A plastic lock is strapped to the inner wrist of people who may have no feeling there, and I need the layer between it and the cuff. The lock's underside is hollow, a cylinder of 60 mm radius along the forearm, 32 mm wide and 47 mm long, with a rounded rim. Four screw heads sit in openings in it, and we have to reach them for repairs; a larger opening in the middle, about 22 × 20 mm, bares the strap. Above its front edge the case overhangs by another 2.5 mm. When the wearer grips, the lock tips forward and puts 40 to 70 N on the front few millimetres, for minutes at a time. Height is short: 3 mm at most. It gets sweaty. 200 a year.

The load comes on one edge. A 1 mm aluminium plate under the sole spreads it, and the foam must even it out without going flat. Soft foam would bottom out in so thin a layer. I use firm closed-cell EVA, 2 mm thick, which doesn't soak up sweat.

It is cut from self-adhesive sheet and stuck under the plate, which is curved to the 60 mm sole and bonded to it. It covers the whole underside in one piece, with no holes for the screws, since the edge of a hole would print into the skin. To reach the screws it is peeled off.

At 133.5 × 62 mm it stands 1 mm past the plate at the sides and rear, so the metal's edge never touches the arm. In front it goes on to under the overhang, which keeps that edge off the skin when the lock tips. The corners are rounded to 4.5 mm. Behind the sole it follows the forearm: toward the elbow it rises by about 10 mm, flattens from a radius of 57 mm to about 85 mm, and comes to lean about 6° toward the little finger.

A cushion no larger than the sole would fail the grips that last minutes. There 40 to 70 N would land on a strip 34 × 8 mm, which is 0.15 to 0.26 MPa; an arm tourniquet, which is borne that long, presses with about 0.033 MPa, an eighth of the 0.26. So I ask the lock's designer for the plate, holed at the screws and bent to the wrist and forearm, 60 mm wide with corners of 3.5 mm, and reaching from the sole's front 130 mm toward the elbow. Of the strap's designer I ask a second strap, 40 mm wide, which holds the plate down 110 mm behind that front. The first runs over the plate's sides, and both straps are drawn only snug. The cuff ends 42 to 49 mm behind the sole's front, where its bound edge would print into the skin under the plate, so I ask its designer to make it 100 mm longer. The lock stays where it is, since further back its cords would cut into the lifted wrist. They press down with about 45 N, in line with a point 13 mm ahead of the sole. If the pressure on the skin fades to nothing 80 mm back, it centres 27 mm behind the front, the second strap pulls with 45 × 40 / 83 = 22 N, and the skin bears 67 N. That is 2 × 67 / (60 × 80) = 0.028 MPa at the front, where it is highest, and the height is 3 mm. Pressure film under the first one must bear this out before anyone without feeling wears it.

The model, in CadQuery:

```python
"""Cushion. Firm closed-cell EVA, as in orthoses, which covers the whole plate under the sole. It is self-adhesive, and is peeled off to reach the screws."""

import math
import cadquery as cq

CUSHION_THICK = 2
LOCK_FRONT = -26
LOCK_REAR = 23.5
LOCK_EDGE = 3.5
SOLE_RADIUS = 60
PLATE_FRONT, PLATE_LENGTH, PLATE_WIDTH, PLATE_THICK = -23.5, 130, 60, 1  # aluminium, bonded under the sole from its front toward the elbow
CUSHION_MARGIN = 1
CUSHION_END, CUSHION_WIDTH = PLATE_FRONT + PLATE_LENGTH + CUSHION_MARGIN, PLATE_WIDTH + 2 * CUSHION_MARGIN
CUSHION_CORNER, CUSHION_RADIUS = LOCK_EDGE + CUSHION_MARGIN, SOLE_RADIUS - PLATE_THICK - CUSHION_THICK
# Along the arm, from ahead of the cushion to past its end: x, rise, lean toward the little finger, radius of the skin side
CUSHION_ROWS = [(-30, 0, 0, CUSHION_RADIUS), (LOCK_REAR, 0, 0, CUSHION_RADIUS), (110, 10, 6, 85)]


def cushion_form(height):
    """The solid under a surface that lies so far above the cushion's skin side; it is wider than the cushion."""
    side = CUSHION_WIDTH / 2 + 2

    def section(x, rise, lean, radius):
        lean = math.radians(lean)
        half = math.asin(side / radius)
        centre_y, centre_z = radius * math.sin(lean), rise - radius * math.cos(lean)
        start, middle, end = [
            (centre_y - (radius + height) * math.sin(lean + angle), centre_z + (radius + height) * math.cos(lean + angle))
            for angle in (half, 0, -half)
        ]
        return (
            cq.Workplane("YZ", origin=(x, 0, 0))
            .moveTo(*start)
            .threePointArc(middle, end)
            .lineTo(side, -40)
            .lineTo(-side, -40)
            .close()
            .val()
        )

    return cq.Workplane(obj=cq.Solid.makeLoft([section(*row) for row in CUSHION_ROWS], True))


outline = (
    cq.Workplane("XY", origin=((LOCK_FRONT + CUSHION_END) / 2, 0, 0))
    .box(CUSHION_END - LOCK_FRONT, CUSHION_WIDTH, 40)
    .edges("|Z")
    .fillet(CUSHION_CORNER)
)

result = cushion_form(CUSHION_THICK).intersect(outline).cut(cushion_form(0))
```
